- Lowest member of a side frame in a rack for food trays; it ties the frame's two uprights and carries one side of the lower tray.
- Datum: middle of the rail, halfway between the uprights.
- Uprights: 10 mm across the frame. They lean 9° from vertical and spread downward; at the rail's mid-height their facing sides are 257.5 apart.
- Two cross bars, 10 high, are welded to the rail's inner side, 92 to either side of the datum.
- Normal load: 22 N at each cross bar. Worst: about 200 N at one, when somebody leans on the tray's edge.
- In guests' view; food splashes and daily wiping.
- 600 a year.

A welded frame near food calls for stainless steel. I use 304 in square tube, 10 x 10 x 1.5 mm. It is as wide as the uprights and as high as the cross bars, so the joints come out flush and polish cleanly.

The worst load stands 37 mm from the nearer upright. Taken as simply supported, the rail sees 200 × 37 × 221/258 = 6.3 N m. With a modulus of about 115 mm³ that is 55 MPa, about a quarter of the yield.

Sawing gives the rail its whole shape. The rail is 257.5 mm long at mid-height, and each end is cut at 9°, in opposite directions, so that it meets its leaning upright without a gap. The underside is therefore 2 × 10 × tan 9° = 3.2 mm longer than the top side. The welds close both ends, so no water gets inside.

The model, in CadQuery:

```python
"""Bottom rail, about its middle. It is drawn on end: its length runs along z, and its top side faces +x."""

import math
import cadquery as cq

TRAY_TOPS = (974, 694)
TRAY_WALL = 2.5
TRAY_DEPTH = 13.5
TRAY_SCREWS = (390, 184)
BAR, BAR_WIDE, BAR_WALL, BAR_R = 10, 15, 1.5, 2
BEARER = 15
CROSS_BAR_ZS = [top - TRAY_DEPTH - TRAY_WALL - BEARER - BAR / 2 for top in TRAY_TOPS]
UPRIGHT_LEAN = 9


def box_section(width, height, wall, radius, length):
    """A hollow section, its length along z."""
    bore = (
        cq.Workplane("XY")
        .box(width - 2 * wall, height - 2 * wall, length)
        .edges("|Z")
        .fillet(radius - wall)
    )
    return cq.Workplane("XY").box(width, height, length).edges("|Z").fillet(radius).cut(bore)


def upright_y(z):
    """From the middle of the rack to the middle of an upright, at that height."""
    return TRAY_SCREWS[1] / 2 + (CROSS_BAR_ZS[0] - z) * math.tan(math.radians(UPRIGHT_LEAN))


def rail_length(z):
    return 2 * upright_y(z) - BAR_WIDE / math.cos(math.radians(UPRIGHT_LEAN))


def mitred(width, height, length, start, end):
    """Tube along z, with its ends cut at these angles about y."""
    start_rise = width * math.tan(math.radians(start))
    end_rise = width * math.tan(math.radians(end))
    between_cuts = (
        cq.Workplane("XZ", origin=(0, height, 0))
        .polyline([
            (-width, -length / 2 - start_rise),
            (width, -length / 2 + start_rise),
            (width, length / 2 + end_rise),
            (-width, length / 2 - end_rise),
        ])
        .close()
        .extrude(2 * height)
    )
    return box_section(width, height, BAR_WALL, BAR_R, 2 * length).intersect(between_cuts)


z = CROSS_BAR_ZS[1]

result = mitred(BAR, BAR, rail_length(z), UPRIGHT_LEAN, -UPRIGHT_LEAN)
```
